Two intermediate gears in a robot's wrist each turn on a ball bearing, 20 x 47 x 14 mm, and each needs a fixed axle. The housing offers a flat machined face, which is the datum, with a 16 mm hole 6 mm deep and an M8 thread beyond it. The bearing must sit from 7 to 21 mm above the face. Its inner ring is 28 mm across at the side, and nothing fixed may touch the outer ring. A washer of 23 mm diameter and the head of an M8 screw go on top. The gear teeth push sideways with up to 2.4 kN, centred 14 mm above the face, in both directions. Everything runs in oil. With two in each robot, that comes to 3,000 a year.

One M8 screw through the middle can hold the axle, the bearing and the washer together, so the axle is a stepped sleeve with a 9 mm bore. It is turned from quenched and tempered 42CrMo4 bar and only oiled.

- **Spigot:** 15.86 mm thick and 5 mm long. It centres the axle in the housing's hole without reaching the floor.
- **Shoulder:** 27 mm across and 7 mm high. It sets the bearing's height and touches only the inner ring. It also gives the screw a broad foot to clamp against the sideways push.
- **Seat:** 20 mm thick and 13.5 mm long. It ends 0.5 mm below the bearing's face, so the washer presses on the ring and not on the axle.

Where the seat meets the shoulder, the push bends the axle with 2,400 x 7 / 753 = 22 MPa.

The model, in build123d:

```python
"""Idler axle."""

import math
from collections import namedtuple
from build123d import *

LEAD_IN = 1
CLEARANCE = {3: 3.4, 4: 4.5, 5: 5.5, 6: 6.6, 8: 9, 10: 11, 12: 13.5, 16: 17.5}
GROOVE_W = 4
GROOVE_DEPTH = 2.3
IDLER_BEARING = (20, 47, 14)


def corners(w, h, x=0, y=0):
    return [(x + i * w / 2, y + j * h / 2) for i, j in ((1, 1), (-1, 1), (-1, -1), (1, -1))]


def outline(points, radius=0, plane=Plane.XY):
    """A polygon with rounded corners."""
    turn = sum(a[0] * b[1] - a[1] * b[0] for a, b in zip(points, [*points[1:], points[0]]))
    with BuildSketch(plane) as sketch:
        Polygon(*(points if turn > 0 else points[::-1]), align=None)
        if radius:
            fillet(sketch.vertices(), radius)
    return sketch.sketch


def oblong(plane, w, h, radius=0):
    return outline(corners(w, h), radius, plane)


def slotted(plane, length, width):
    with BuildSketch(plane) as sketch:
        SlotOverall(length, width)
    return sketch.sketch


def pear(plane, r, x, end_r):
    """A circle at the origin and one at x, joined by their tangents."""
    way = math.copysign(1, x)
    c = (r - end_r) / x
    s = math.sqrt(1 - c * c)
    with BuildSketch(plane) as sketch:
        with BuildLine():
            ThreePointArc((r * c, way * r * s), (-way * r, 0), (r * c, -way * r * s))
            Line((r * c, -way * r * s), (x + end_r * c, -way * end_r * s))
            ThreePointArc((x + end_r * c, -way * end_r * s), (x + way * end_r, 0), (x + end_r * c, way * end_r * s))
            Line((x + end_r * c, way * end_r * s), (r * c, way * r * s))
        make_face()
    return sketch.sketch


def turn(profile, plane=Plane.XY, mode=Mode.ADD):
    """Revolves points (radius, height) about the plane's normal."""
    half = Plane(plane.origin, plane.x_dir, -plane.y_dir)
    return revolve(outline(profile, plane=half), Axis(plane.origin, plane.z_dir), mode=mode)


def eased(profile, edge=0.5):
    """A turned profile with its outside corners chamfered."""
    way = sum(a[0] * b[1] - a[1] * b[0] for a, b in zip(profile, [*profile[1:], profile[0]]))
    points = []
    for a, b, c in zip([profile[-1], *profile], profile, [*profile[1:], profile[0]]):
        u, v = Vector(*b) - Vector(*a), Vector(*c) - Vector(*b)
        if b[0] and abs(u.dot(v)) < 1e-6 and u.cross(v).Z * way > 0 and min(u.length, v.length) > 2.2 * edge:
            points += [tuple(Vector(*b) - u.normalized() * edge)[:2], tuple(Vector(*b) + v.normalized() * edge)[:2]]
        else:
            points.append(b)
    return points


Flat = namedtuple("Flat", "name plane shape sizes")
Bore = namedtuple("Bore", "name plane d depth hole fit", defaults=(0, True))
Groove = namedtuple("Groove", "name plane shape sizes")
Slot = namedtuple("Slot", "name plane length width depth")


def sunk_head(clearance):
    return next(2.24 * m for m, d in CLEARANCE.items() if d == clearance)


def cutter(cut):
    """What a bore or hole takes away, as a turned profile."""
    r, floor = cut.d / 2, -cut.depth
    if isinstance(cut, Bore):
        mouth = [(r + LEAD_IN, 0), (r, -LEAD_IN)] if cut.fit else [(r, 0)]
        return [(0, 0), *mouth, (r, floor), (0, floor)]
    if cut.kind == "tap":
        core = r - cut.pitch / 2
        return [(0, 0), (r, 0), (r, floor), (core, floor), (core, floor - 2 * cut.pitch), (0, floor - 2 * cut.pitch - 0.6 * core)]
    if cut.kind == "countersink":
        rim = sunk_head(cut.d) / 2
        return [(0, 0), (rim, 0), (r, r - rim), (r, floor), (0, floor)]
    return [(0, 0), (r, 0), (r, floor), (0, floor - (0 if cut.kind in ("flat", "bore") else 0.6 * r))]


def enclosed(groove, more=0):
    """The face inside the middle line of an O-ring groove, grown by so much."""
    a, b, c = groove.sizes
    return pear(groove.plane, a + more, b, c + more) if groove.shape == "pear" else oblong(groove.plane, a + 2 * more, b + 2 * more, c + more)


def machine(cuts):
    """Cuts the grooves, slots, bores and holes of a list into the part that is being built."""
    for cut in cuts:
        if isinstance(cut, Groove):
            extrude(enclosed(cut, GROOVE_W / 2) - enclosed(cut, -GROOVE_W / 2), GROOVE_DEPTH, dir=-cut.plane.z_dir, mode=Mode.SUBTRACT)
        elif isinstance(cut, Slot):
            extrude(slotted(cut.plane, cut.length, cut.width), -cut.depth, mode=Mode.SUBTRACT)
        elif not isinstance(cut, Flat):
            tool = turn(cutter(cut), mode=Mode.PRIVATE)
            with Locations(*(cut.plane.location * Pos(*spot) for spot in getattr(cut, "spots", CENTRE))):
                add(tool, mode=Mode.SUBTRACT)


CENTRE = [(0, 0)]
IDLER_AXLE = eased([(4.5, -5), (7.93, -5), (7.93, 0), (13.5, 0), (13.5, 7), (IDLER_BEARING[0] / 2, 7), (IDLER_BEARING[0] / 2, 20.5), (4.5, 20.5)])
profile = IDLER_AXLE
cuts = ()

with BuildPart() as piece:
    turn(profile)
    machine(cuts)

result = piece.part
```
